Room air enters a robot through slots in its removable ABS rear panel and must all pass a filter on the frame behind them. The filter is 92 × 58 mm with a soft foam rim, centred 904 mm above the floor; its outer face stands 203 mm behind the robot's axis, and its open area is 84 × 50 mm. The panel's inner surface, supplied as data, lies about 14 mm further back at the middle and leans forward toward the top. Its six upright slots cover 82 × 48 mm. A blower draws 0.3 m³ a minute. What is needed is a closed path from slots to filter that parts when the panel comes off; 200 a year.

Unfiltered air from inside the body must not leak in between panel and filter. A short rectangular frame bonded behind the slots closes that gap and leaves with the panel.

Its outline is the filter's, 92 × 58 mm, and its opening 84 × 50 mm. The 4 mm wall therefore lands on the foam rim, and the opening clears the slots by 1 mm all round. The flat end reaches 2 mm into the foam, so that fitting the panel makes the seal without a separate gasket. The panel's bracket and the filter's duct are each held by M4 screws in 4.5 mm holes, so they can sit 2 × 0.25 = 0.5 mm too far apart. That alone would use up a reach of 0.5 mm; 2 mm leaves 1.5 mm for errors in panel, filter and print.

The other end follows the leaning, curved panel less 0.2 mm for glue. That shape suits printing, with the flat end on the bed and no support. ABS bonds to the ABS panel, and the part carries no load beyond the foam's pressure.

CAD program (CadQuery, mm):

```python
"""Vent collar. Bonded behind the upper vents; it presses on the rim of the filter."""

import math
import cadquery as cq


def polar(r, angle):
    return r * math.cos(math.radians(angle)), r * math.sin(math.radians(angle))


def circle_of(count, r, first=0):
    return [polar(r, first + 360 * k / count) for k in range(count)]


WALL = 3
BOND = 0.2
HEM_R = 255  # radius of the robot's covers at their lower edge
CLOAK = [  # z, front, back, half width
    (290, -HEM_R, HEM_R, HEM_R), (335, -HEM_R, HEM_R, HEM_R), (400, -254.5, 254.5, 254.5), (510, -253, 252, 253), (620, -250, 248, 249), (730, -247, 241, 243), (830, -245, 231, 233),
    (920, -242, 218, 219), (990, -234, 203, 202), (1050, -219, 181, 180), (1100, -197, 155, 155), (1150, -156, 118, 122)]
INTAKE_Z, FILTER_X, FILTER, FILTER_T, FILTER_MOUTH = 904, 187, (92, 58), 16, (84, 50)
FOAM_REACH = 2  # of the flat end into the filter's rim; the screws' play can take 0.5 of it


def pad(size, r, x0, x1):
    """A rectangle with corners of radius r, square to x at the intake's height, from x0 to x1."""
    return (
        cq.Workplane("YZ", origin=(x0, 0, INTAKE_Z))
        .rect(*size)
        .extrude(x1 - x0)
        .edges("|X")
        .fillet(r)
    )


def closed_curve(points):
    return cq.Wire.assembleEdges([cq.Edge.makeSpline(points, periodic=True, parameters=list(range(len(points) + 1)))])


def neighbours(rows, k):
    return rows[max(k - 1, 0)], rows[min(k + 1, len(rows) - 1)]


def lofted(rows, inset):
    """A smooth body through oval sections, inset square to its surface."""
    sections = []
    for k, row in enumerate(rows):
        below, above = neighbours(rows, k)
        front, back, half = (row[i] - way * inset * math.hypot(1, (above[i] - below[i]) / (above[0] - below[0])) for i, way in ((1, -1), (2, 1), (3, 1)))
        sections.append(closed_curve([cq.Vector((front + back) / 2 + (back - front) / 2 * s, half * c, row[0]) for c, s in circle_of(24, 1)]))
    return cq.Workplane(obj=cq.Solid.makeLoft(sections))


result = (
    pad(FILTER, 3, FILTER_X + FILTER_T - FOAM_REACH, 300)
    .intersect(lofted(CLOAK, WALL + BOND))
    .cut(pad(FILTER_MOUTH, 3, 0, 300))
)
```
